Twelve UV lamps stand on the deck of a disinfection tower, each plugged into a loose ceramic socket. This part keeps one socket in place, guides the lamp onto it and keeps water out of the deck. Heights are from the deck's top, on the lamp's axis.

- Socket: 20 mm diameter, 14 mm high, keyed against turning by the deck. The ceramic must not be clamped.
- Lamp: its base is 18.5 mm in diameter and 33.3 mm long, and rests at height 14. Its pins reach 7.2 mm lower.
- A hand-tightened nut with an M24 x 1 thread presses an 18 x 2 O-ring onto this part's upper end and the lamp's base.
- The deck is 5 mm thick, with two 4.5 mm holes 28 mm apart across the axis, open to the box below.
- Lamps stand 56 mm apart, and fingers must reach the nuts.
- UV-C, splashes and disinfectant; 1,800 a year.

Everything here is round except the screws, so the holder is turned from 303 stainless, which machines easily and stands UV and most disinfectants.

A 20.6 mm bore, 14.3 mm deep, leaves the socket 0.3 mm of play all round and above. The holder bears on the deck and never on the ceramic. Above it a 19 mm bore guides the 18.5 mm lamp base towards the pin holes.

Two blind M4 holes, 8 mm deep, take screws from below. The screw holes open into the box, so the deck seal must run outside them. A step 35 mm in diameter and 1.15 mm high, under the 40 mm flange, squeezes a 1.5 mm O-ring by 23% and stops metal to metal.

The shoulder at 16 mm is the nut's hard stop. The M24 x 1 neck rises 11 mm above it, with a 2.5 mm relief at its root so that the nut can reach the shoulder. The 40 mm flange leaves 16 mm to the next holder.

The model, in build123d:

```python
"""Lamp holder. Keeps the ceramic socket captive on the deck and guides the lamp's base onto it."""

from build123d import *

LAMP_BORE = 19
SOCKET_D = 20
SOCKET_H = 14
SOCKET_PLAY = 0.3
HOLDER_D, HOLDER_H = 40, 16
NECK_D, NECK_H, NECK_RELIEF, HOLDER_SCREWS, HOLDER_TAP = 24, 11, 2.5, 28, 8  # M24 x 1
SEAT_D = 35
SEAT_H = 1.15


def outline(points, plane=Plane.XZ):
    """A closed sketch through (u, v) points; a third number rounds that corner, or chamfers it if negative."""
    with BuildSketch() as sketch:
        with BuildLine():
            Polyline(*[p[:2] for p in points], close=True)
        make_face()
        for u, v, size in (p for p in points if len(p) == 3):
            corner = sketch.vertices().sort_by_distance((u, v, 0))[0]
            fillet(corner, size) if size > 0 else chamfer(corner, -size)
    return plane * sketch.sketch


SOCKET_BORE, SOCKET_DEPTH = SOCKET_D + 2 * SOCKET_PLAY, SOCKET_H + SOCKET_PLAY
HOLDER_PROFILE = [(SEAT_D / 2, 0), (SEAT_D / 2, SEAT_H), (HOLDER_D / 2, SEAT_H, -0.3), (HOLDER_D / 2, HOLDER_H, -1), (NECK_D / 2 - 0.8, HOLDER_H),
                  (NECK_D / 2 - 0.8, HOLDER_H + NECK_RELIEF), (NECK_D / 2, HOLDER_H + NECK_RELIEF), (NECK_D / 2, HOLDER_H + NECK_H, -0.7),
                  (LAMP_BORE / 2, HOLDER_H + NECK_H, -0.2), (LAMP_BORE / 2, SOCKET_DEPTH), (SOCKET_BORE / 2, SOCKET_DEPTH), (SOCKET_BORE / 2, 0, -0.3)]

with BuildPart() as holder:
    revolve(outline(HOLDER_PROFILE), Axis.Z)
    with GridLocations(0, HOLDER_SCREWS, 1, 2):
        Hole(2, HOLDER_TAP)

result = holder.part
```
